Halfway along a horizontal bracing tube, 20 mm in outside diameter, a cargo drone needs a point where a slanting strut can take hold. The strut arrives square to the tube and ends in a fork with a slot 8.2 mm wide and 13 mm deep, measured from its M5 screw, which runs parallel to the tube; the fork is 24 mm across and its tips reach 7 mm past the screw. The strut pulls or pushes with up to 600 N, the tube is thin-walled carbon composite and must not be drilled, and the yearly need is 200.

A plain ring bonded on the tube spreads the load without a hole. It is 24 mm long, 28 mm outside and bored 20.2 mm, which leaves 0.2 mm on the diameter for glue. Pressed over 20 x 24 mm of tube, 600 N is only 1.3 MPa.

From the ring stands a tongue 8 mm thick and 16 mm wide, with a round end and a 5.5 mm hole. The hole lies 24 mm from the tube's axis, so the fork's tips end at 17 mm and clear the ring's 14 mm radius by 3 mm. The M5 screw bears on the tongue with 600 / (5 x 8) = 15 MPa. Fillets of 4.2 mm blend the tongue into the ring, where the load turns.

At 200 a year the piece is milled from 6061 bar, with no tooling of its own.

The model, in CadQuery:

```python
"""Strut collar."""

from math import atan2, cos, degrees, radians, sin, sqrt
import cadquery as cq

BRACE_D = 20
TUBE_GAP = 0.2
CLEAR = {3: 3.4, 4: 4.5, 5: 5.5, 6: 6.6, 8: 9}
TONGUE_T = 8
TONGUE_END = 8
STRUT_COLLAR_R = 14
STRUT_COLLAR_W = 24
STRUT_COLLAR_EAR = 24
ROOT_R = 4.2


def polar(r, angle):
    return r * cos(radians(angle)), r * sin(radians(angle))


def ear(ring_r, reach):
    """An ear along +x, blended into a ring of ring_r."""
    # centre of the root fillet, tangent to the ring and to the ear's side
    root_y = TONGUE_END + ROOT_R
    root_x = sqrt((ring_r + ROOT_R) ** 2 - root_y ** 2)
    root_angle = degrees(atan2(root_y, root_x))

    ring_x, ring_y = polar(ring_r, root_angle)
    dx, dy = polar(ROOT_R, 225 + root_angle / 2)
    mid_x, mid_y = root_x + dx, root_y + dy

    return (
        cq.Workplane("XY")
        .moveTo(ring_x, ring_y)
        .threePointArc((mid_x, mid_y), (root_x, TONGUE_END))
        .lineTo(reach, TONGUE_END)
        .threePointArc((reach + TONGUE_END, 0), (reach, -TONGUE_END))
        .lineTo(root_x, -TONGUE_END)
        .threePointArc((mid_x, -mid_y), (ring_x, -ring_y))
        .close()
        .moveTo(reach, 0)
        .circle(CLEAR[5] / 2)
        .extrude(TONGUE_T / 2, both=True)
    )


bore = cq.Workplane("XY").circle((BRACE_D + TUBE_GAP) / 2).extrude(STRUT_COLLAR_W, both=True)

result = (
    cq.Workplane("XY")
    .circle(STRUT_COLLAR_R)
    .extrude(STRUT_COLLAR_W / 2, both=True)
    .union(ear(STRUT_COLLAR_R, STRUT_COLLAR_EAR))
    .cut(bore)
)
```
